This cover closes the top of a pneumatic gripper's jaw chamber against coolant and dust. Sizes are in mm from the centre of its underside, X along the jaws.
- Seat: 85.2 long between two lips 5.8 high, on a body 49.5 deep. The foot of each lip has a 0.5 radius.
- Below it: an opening 41x15.4 and two ways reaching Y ±17.5. Room for grease is wanted above the opening.
- The body's roof under the cover is only 1.2 thick and passes on the jaws' thrust. Each jaw is rated for 1,200 N upward at its outer face, 61 from the middle, which its lever raises to about 2,000 N at the roof's outer end. It is also rated for moments of 70 N·m about X and 45 N·m about Y, which press on the roof too.
- Threads: M5 on 40x38, for low-head screws with heads 8.5 across and 3.5 high.
- Two 3 mm dowels stand 2.5 proud at (-12, -21) and (12, 21).
- Customers' M5 cap screws, on 66x38, seat their heads on the body.
- Seal: a 2 mm nitrile cord loop, a 72x48 rhombus with 12 mm corners.

Make 800 a year.

The cover does more than keep dirt out: it backs a 1.2 mm roof against the jaws. Stainless 303 is nearly three times as stiff as aluminium and needs only passivating against coolant. Milling from flat bar suits 800 a year.

It is 85 long and 5.8 thick, so it drops between the lips with 0.2 to spare. Its lower edges are broken by 0.5, so it lies flush even with one end against its lip. Broken by only 0.3, they would ride about 0.01 up the 0.5 radius at the lips' feet with the cover midway, and hold its ends off the roof. The upright corners are rounded by 1, so that the break can run round them. The grease pocket is 40 x 15.4 and 4 deep. It stays within the opening below, so it takes no backing from the roof beside it.

The seal's groove is 1.6 deep, which squeezes the 2 mm cord by 20%. Counterbores 3.6 deep sink the 3.5 mm screw heads and leave 2.2 under them. Four 9.4 mm holes go right through for the customers' screw heads. The dowel holes are 3.03, a slip fit.

The model, in FreeCAD:

```python
"""Top cover. Origin: the middle of its underside."""

import math
import FreeCAD as App
import Part
from FreeCAD import Vector

EDGE = 0.3
FINE_EDGE = 0.2
POINT = 0.5 / math.tan(math.radians(59))  # length of a drill's point, per mm of diameter
DEPTH = 49.5
WINDOW_W = 15.4
TOP_L = 85
TOP_T = 5.8
SEAT_R = 0.5  # at the lips' feet: the lower edges are broken by as much, to clear it
CORNER_R = 1  # larger than that break, which runs round the corners
TOP_SCREW_X, TOP_SCREW_Y, TOP_BORE_D = 40, 38, 9.4
TOP_SINK = 3.6
M5_CLEAR_D = 5.5
TOP_POCKET_L, TOP_POCKET_H, TOP_POCKET_R = 40, 4, 3.5  # grease room, no larger than the window, since the cover backs the guide's roof
GASKET_L = 72
GASKET_W = 48
GASKET_R = 12
GASKET_GROOVE_W, GASKET_GROOVE_H = 2.5, 1.6
DOWEL_X, DOWEL_Y = 12, 21
DOWEL_L = 8
DOWEL_IN = 5.5
DOWEL_SLIP_D = 3.03
MOUNT_X, MOUNT_Y = 66, 38


def pattern(length, width):
    return [(sx * length / 2, sy * width / 2) for sx, sy in ((-1, -1), (1, -1), (1, 1), (-1, 1))]


MOUNTS = pattern(MOUNT_X, MOUNT_Y)
TOP_SCREWS = pattern(TOP_SCREW_X, TOP_SCREW_Y)
DOWELS = [(-DOWEL_X, -DOWEL_Y), (DOWEL_X, DOWEL_Y)]


def rounded(corners, radius):
    """A face on z = 0 with the given corners, each rounded to the radius."""
    points = [Vector(x, y, 0) for x, y in corners]
    arcs = []
    for i, p in enumerate(points):
        a = (points[i - 1] - p).normalize()
        b = (points[(i + 1) % len(points)] - p).normalize()
        half = a.getAngle(b) / 2
        reach = radius / math.tan(half)
        middle = p + (a + b).normalize() * (radius / math.sin(half) - radius)
        arcs.append((p + a * reach, middle, p + b * reach))
    edges = []
    for i, arc in enumerate(arcs):
        edges.append(Part.Arc(*arc).toShape())
        edges.append(Part.LineSegment(arc[2], arcs[(i + 1) % len(arcs)][0]).toShape())
    return Part.Face(Part.Wire(edges))


def drilling(*steps, mouth=EDGE):
    """A stepped hole down from z = 0: each step is (diameter, depth)."""
    first = steps[0][0] / 2
    outline, top = [(0, 0), (first + mouth, 0)], mouth
    for d, depth in steps:
        outline += [(d / 2, -top), (d / 2, -depth)]
        top = depth
    outline += [(0, -top - POINT * steps[-1][0]), (0, 0)]
    profile = Part.Face(Part.makePolygon([Vector(x, 0, z) for x, z in outline]))
    return profile.revolve(Vector(0, 0, 0), Vector(0, 0, 1), 360)


def cut(shape, hole, places, facing):
    """Sinks the hole at each place into a face that looks the given way."""
    turn = App.Rotation(Vector(0, 0, 1), Vector(*facing))
    for place in places:
        shape = shape.cut(hole.transformed(App.Placement(Vector(*place), turn).toMatrix()))
    return shape


def gasket_plan(gap=0):
    """The gasket's centre line, or a line gap outside it."""
    grown = 1 + 2 * gap * math.hypot(1 / GASKET_L, 1 / GASKET_W)
    x, y = grown * GASKET_L / 2, grown * GASKET_W / 2
    return rounded([(x, 0), (0, y), (-x, 0), (0, -y)], GASKET_R + gap)


cover = rounded(pattern(TOP_L, DEPTH), CORNER_R).extrude(Vector(0, 0, TOP_T))
cover = cover.makeChamfer(FINE_EDGE, [e for e in cover.Edges if abs(e.CenterOfMass.z - TOP_T) < 1e-4])
cover = cover.makeChamfer(SEAT_R, [e for e in cover.Edges if abs(e.CenterOfMass.z) < 1e-4])

pocket = rounded(pattern(TOP_POCKET_L, WINDOW_W), TOP_POCKET_R).extrude(Vector(0, 0, TOP_POCKET_H))
cover = cover.cut(pocket)

outer = gasket_plan(GASKET_GROOVE_W / 2).extrude(Vector(0, 0, GASKET_GROOVE_H))
inner = gasket_plan(-GASKET_GROOVE_W / 2).extrude(Vector(0, 0, GASKET_GROOVE_H))
cover = cover.cut(outer.cut(inner))

cover = cut(cover, drilling((TOP_BORE_D, TOP_T), mouth=FINE_EDGE), [(x, y, TOP_T) for x, y in MOUNTS], (0, 0, 1))
cover = cut(cover, drilling((TOP_BORE_D, TOP_SINK), (M5_CLEAR_D, TOP_T), mouth=FINE_EDGE), [(x, y, TOP_T) for x, y in TOP_SCREWS], (0, 0, 1))
cover = cut(cover, drilling((DOWEL_SLIP_D, DOWEL_L - DOWEL_IN + 1)), [(x, y, 0) for x, y in DOWELS], (0, 0, -1))

result = cover
Part.show(result)
```
